This bracket carries the upright syringe that pumps water in a tabletop model. Sizes in mm from the syringe's axis, x forward.

- Syringe: barrel 10.4 across, dropped in from above. Its flange, 20 along x by 14, lies on top under a clamping ring 29 across, with M2 screws at y ±10.5.
- Two posts, inner faces at y ±9, reach forward to x -21.5. Each has a slot 4.9 x 2.4 at x -27.5.
- Behind, a cross piece has its front face at x -34.25, with a slot 9.9 wide and 2.4 high. Posts and cross piece are 2.5 thick. They and the bracket come from one batch of plywood, which may be 2.3 to 2.7; the slots follow it, and so does the gap between the posts, which is seven sheets and 0.5.
- The model's nodding head comes back to x 42.
- Loads: 7 N up or down from the syringe; a child's 10 N down anywhere.
- Splashes of water; no glue.
- 20,000 a year.

It is a cantilever held at its back end, so I let the neighbours do the clamping. A 5 mm tab in each post carries it, and a 10 mm tongue in the cross piece stops the back from lifting. The slots suit 2.5 mm plywood, laser-cut.

Between the posts it can only be 18 mm wide. Forward of them it flares to 33 mm, with a 40 mm blend, so that there is wood under the whole clamping ring. It ends at x 25, well short of the nodding head.

The front edge is the worst place for a hand: 10 N on 52.5 mm bends the 18 mm waist to 28 MPa. A batch 2.3 mm thick also narrows the waist, to 16.6 mm, and there it is 36 MPa. That is high for thin plywood and has to be tested, on the thinnest sheet; a longer shelf would make it worse. The face grain runs along x: across it, thin plywood bears far less than 28 MPa, and the shelf would snap at the waist. The model notes this for whoever lays the shelf out on the sheet. The two tabs in the posts then point across the grain. The tongue is held 8 mm behind them, so the same 10 N puts 10 x 52.5 / 8 = 66 N on the tongue and 38 N on each tab. The shelf therefore has to be tested in its slots, so that the tabs are tried as well as the waist.

The barrel's hole is 10.7 mm and the screws' holes are 2.4 mm. A spare 6 mm hole lies 19 mm ahead of the syringe. Nothing seals the wood, so splashes have to be wiped off.

The model, in build123d:

```python
"""Shelf, with its underside on z = 0 and its origin on the syringe's axis.

The constants along x are measured from the middle of the model's base, which lies PUMP_X behind that axis.
The sheet's face grain runs along x: across it, the shelf would snap at the waist.
"""

from build123d import *

PLY = 2.5  # as gauged: each batch, 2.3 to 2.7 thick, is cut to its own figure, and a kit comes from one batch
CUT_PLAY = 0.3  # of a cut hole round what only passes through it
PIVOT_RINGS = 3  # plywood spacers on each side of the nodding beam, which swings between the posts
PIVOT_PLAY = 0.5  # of the beam and its rings between the posts
POST_GAP = (2 * PIVOT_RINGS + 1) * PLY + PIVOT_PLAY
BRACE_X = -13.5
SHELF_WAIST, SHELF_FLARE, SHELF_FRONT = 1, 24, 47  # along the base
SHELF_W, SHELF_CORNER, SHELF_BLEND = 33, 4, 40
SHELF_TAB_X, SHELF_TAB, SHELF_TONGUE = -5.5, 5, 10  # the shelf rests on a tab in each post, and the cross piece holds its tongue down
SPARE_HOLE_X, SPARE_HOLE_D = 41, 6
CLAMP_PITCH = 21
PUMP_X = 22
BARREL_D = 10.4
RING_SCREW_CLEAR = 2.4
SIDES = (-1, 1)


def tab(width, sheets=1):
    """A tab that stands on y = 0 and passes through so many sheets, with a lead-in at its corners."""
    with BuildSketch() as sketch:
        Rectangle(width, sheets * PLY, align=(Align.CENTER, Align.MIN))
        chamfer(sketch.vertices().group_by(Axis.Y)[-1], 0.3)
    return sketch.sketch


back = BRACE_X + PLY / 2
edge = [(back, POST_GAP / 2), (SHELF_WAIST, POST_GAP / 2), (SHELF_FLARE, SHELF_W / 2), (SHELF_FRONT, SHELF_W / 2)]
with BuildPart() as shelf:
    with BuildSketch() as outline:
        Polygon(*[(x - PUMP_X, -y) for x, y in edge], *[(x - PUMP_X, y) for x, y in edge[::-1]], align=None)
        fillet(outline.vertices().group_by(Axis.X)[-2], SHELF_BLEND)
        fillet(outline.vertices().group_by(Axis.X)[-1], SHELF_CORNER)
        with Locations(*[Location((SHELF_TAB_X - PUMP_X, side * POST_GAP / 2), 90 - 90 * side) for side in SIDES]):
            add(tab(SHELF_TAB))
        with Locations(Location((back - PUMP_X, 0), 90)):
            add(tab(SHELF_TONGUE))
        Circle((BARREL_D + CUT_PLAY) / 2, mode=Mode.SUBTRACT)
        with GridLocations(0, CLAMP_PITCH, 1, 2):
            Circle(RING_SCREW_CLEAR / 2, mode=Mode.SUBTRACT)
        with Locations((SPARE_HOLE_X - PUMP_X, 0)):
            Circle(SPARE_HOLE_D / 2, mode=Mode.SUBTRACT)
    extrude(amount=PLY)

result = shelf.part
```
